Holds the spring plunger that keeps a drone's battery in its cage.

- Datum: the level top of the cage's flange, and the battery's upright side.
- Plunger: axis level, 19.1 mm above the flange, pointing at the battery. Its hexagon's shoulder stands 18.5 mm from the battery. The M10 x 1 thread is 17 mm long, and its last 5 mm must stay free for a lock nut on the battery's side.
- Flange: two 4.1 mm holes, 38 mm from the battery, 6 mm either side of the plunger's axis.
- Load: the 8.3 kg battery may push up with its own weight, 81 N, on the pin's tip about 2 mm inside the battery.
- Exposed to spray. 200 needed a year.

The thread's length settles the upright wall: 17 mm less 5 mm for the nut leaves 12 mm, which is twelve full turns of M10 x 1.

The foot needs much less. The battery's push acts 40 mm from the rivets: 81 N x 40 mm = 3.2 N m. Across the two rivet holes the foot is 24 - 8.2 = 15.8 mm wide, and at 4.76 mm thick it sees 54 MPa.

A bent sheet could not give both thicknesses. I saw a 24 mm length of 6061-T6 flat bar, 41.3 x 31.8 mm, and mill one step out of it. The thread is tapped in a jig, so that the pin meets the hole in the battery. Two 4 mm rivets hold the foot to flange and frame. The part is anodised, with the thread plugged.

The model, in FreeCAD:

```python
"""Latch bracket. z = 0 is the flange's top and y = 0 the plunger's axis; x = 0 is the wall's face toward the battery, whose side lies at x = -6.5."""

import FreeCAD as App
import Part
from FreeCAD import Vector

X = Vector(1, 0, 0)
Z = Vector(0, 0, 1)
RIVET_HOLE = 4.1
CAGE_T = 2.28
PLATE = 4.76

ARM_Z = 490
BOX = 41.275
FRAME_TOP = ARM_Z + BOX / 2
BATTERY_Y = 208
CAGE_RIVETS = (-38, -26, 26, 38)
CAGE_RIVET_X = 128
LATCH_Y = BATTERY_Y - 32
LATCH_Z = 532
LATCH_X = 108.5
LATCH_W, LATCH_H, LATCH_L, LATCH_WALL = 41.275, 31.75, 24, 12


def drill(piece, holes):
    """Cuts the holes into the piece."""
    for at, way, d, depth in holes:
        piece = piece.cut(Part.makeCylinder(d / 2, depth + 1.5, at - way * 1.5, way))
    return piece


LATCH = Vector(LATCH_X - LATCH_WALL, LATCH_Y, FRAME_TOP + CAGE_T)
# a hole: mouth, direction, size
LATCH_HOLES = [(Vector(LATCH_WALL, 0, LATCH_Z - LATCH.z), X * -1, 10, LATCH_WALL)] + [
    (Vector(CAGE_RIVET_X - LATCH.x, BATTERY_Y + y - LATCH_Y, PLATE), Z * -1, RIVET_HOLE, PLATE)
    for y in CAGE_RIVETS[:2]
]
width = LATCH_W
height = LATCH_H
foot = PLATE
wall = LATCH_WALL
length = LATCH_L
holes = LATCH_HOLES

points = [(0, 0), (width, 0), (width, foot), (wall, foot), (wall, height), (0, height), (0, 0)]
outline = Part.makePolygon([Vector(x, -length / 2, z) for x, z in points])
piece = Part.Face(outline).extrude(Vector(0, length, 0))
piece = drill(piece, holes)

result = piece
Part.show(result)
```
